We need the close-fitting one of two pins on which a brake caliper's aluminium housing slides. Take the face of the housing's ear as datum. An M8 bolt comes through the ear, stands 8.5 mm out of that face and is tightened to 35 N·m. The pin slides in a blind 10 mm bore in an iron carrier. As the pads wear, the bore's mouth moves from 22.25 to 35.25 mm from the datum and its floor from 68.75 to 81.75 mm. A rubber bellows closes the gap; its bead, 10.7 mm bore and 2.4 mm wide, grips the pin with its end 8.5 mm from the datum. The pin guides only; pad drag goes elsewhere. The bore is greased and must not trap air. Outside there is salt water. 40,000 a year.

Length comes first. At 66 mm the pin stops 2.75 mm short of the floor with new pads and still has 30.75 mm in the bore with worn ones. A 9.9 mm shank leaves 0.1 mm of play. A flat along it, 4.6 mm from the axis, lets air and grease out of the blind end.

The head is a 15 mm hexagon, so a spanner can hold it while the bolt is tightened, with M8 thread 11 mm deep. In front of it a 19 mm flange and a 13 mm collar enclose an 11.5 mm neck, which the bellows' bead grips with 0.4 mm a side. A cone leads from shank to collar, so the bead slips over.

I have it cold headed from 23MnB4 bolt steel, with the neck rolled in because a heading die can't form an undercut. It is then toughened, ground on the shank and yellow zinc plated.

The part in OpenSCAD (millimetres):

```openscad
/*
Guide pin.

z runs from the tip in the bore to the head; the ear's face, the brief's datum, lies at z = 66.
EAR_FRONT and GUIDE_FLOOR are places in the whole caliper and serve only to give the length.
*/

$fn = 96;
eps = 0.125;

EAR_FRONT = 14;
BEAD_W = 2.5;
GUIDE_BORE = 10;
GUIDE_FLOOR = -64;
FLOAT = 12;
GUIDE_D = GUIDE_BORE - 0.1;
GUIDE_L = EAR_FRONT - GUIDE_FLOOR - FLOAT;
GUIDE_AF = 15;
GUIDE_HEX = 6.5;
GUIDE_FLANGE_D = 19;
GUIDE_FLANGE = 2;
GUIDE_SHOULDER = GUIDE_L - GUIDE_HEX - GUIDE_FLANGE;
GUIDE_COLLAR = 13;
GUIDE_NECK = 11.5;
GUIDE_TAP = 11;
GUIDE_FLAT = 4.6;
BOLT_D = 8;

module slide_pin(d) {
    collar = GUIDE_SHOULDER - 2 * BEAD_W;
    corner = GUIDE_AF / sqrt(3);

    difference() {
        union() {
            rotate_extrude()
                polygon([
                    [0, 0], [d / 2 - 1, 0], [d / 2, 1], [d / 2, collar - 3],
                    [GUIDE_COLLAR / 2, collar], [GUIDE_COLLAR / 2, collar + BEAD_W],
                    [GUIDE_NECK / 2, collar + BEAD_W], [GUIDE_NECK / 2, GUIDE_SHOULDER],
                    [GUIDE_FLANGE_D / 2, GUIDE_SHOULDER],
                    [GUIDE_FLANGE_D / 2, GUIDE_L - GUIDE_HEX], [0, GUIDE_L - GUIDE_HEX]
                ]);
            translate([0, 0, GUIDE_L - GUIDE_HEX - eps])
                cylinder(r = corner, h = GUIDE_HEX + eps, $fn = 6);
        }
        translate([0, 0, GUIDE_L - GUIDE_TAP])
            cylinder(d = BOLT_D, h = GUIDE_TAP + eps);
        translate([0, 0, GUIDE_L - GUIDE_TAP - 2])
            cylinder(r = 3.4, h = GUIDE_TAP + 2 + eps);
    }
}

// the flat lets air and grease out of the blind bore
module flat() {
    translate([GUIDE_FLAT, -GUIDE_D / 2, -eps])
        cube([1, GUIDE_D, GUIDE_SHOULDER - 2 * BEAD_W - 3 + eps]);
}

difference() {
    slide_pin(GUIDE_D);
    flat();
}
```
